I need the plain bearing for the gear spindles of a wind-up wooden model. In three places it is pressed onto a flat strip, 3.68 x 3 mm in section, and turns with it in a 7.0 mm hole through a 3 mm plate. In four more places the same size of strip stands still, and a 3 mm thick gear with a 7.0 mm hole turns on the bearing.

The fastest one makes about 190 rpm for a few seconds at a time. The hardest load is about 20 N, standing still, when the drive is locked and somebody overwinds it. It lives indoors, and the customer rubs wax on it and fits it by hand without glue. We use 70,000 a year.

The load is small: 20 N on 6.7 x 3 mm is 1.0 MPa. A wooden disc will do, and a metal bush would only add a bought part. I laser-cut it from 3 mm birch plywood, so it is as thick as the plate or gear that it runs in.

The diameter is 6.7 mm. That leaves 0.3 mm of play in the 7.0 mm hole, enough for wax and for scatter in the cut. The slot is 3.6 x 3 mm, so the 3.68 mm strip grips by 0.08 mm along its width and needs no glue. At the slot's corners 1.0 mm of wood remains to the rim. That is the thinnest spot, and a reason not to make the grip tighter.

CAD program (CadQuery, mm):

```python
"""Spindle journal."""

import cadquery as cq

T = 3
PLAY = 0.3  # a waxed journal is so much smaller than its bore
PIN = 3.6
SPINDLE_BORE = 7

diameter = SPINDLE_BORE - PLAY

result = (
    cq.Workplane("XY")
    .circle(diameter / 2)
    .rect(PIN, T)
    .extrude(T / 2, both=True)
)
```
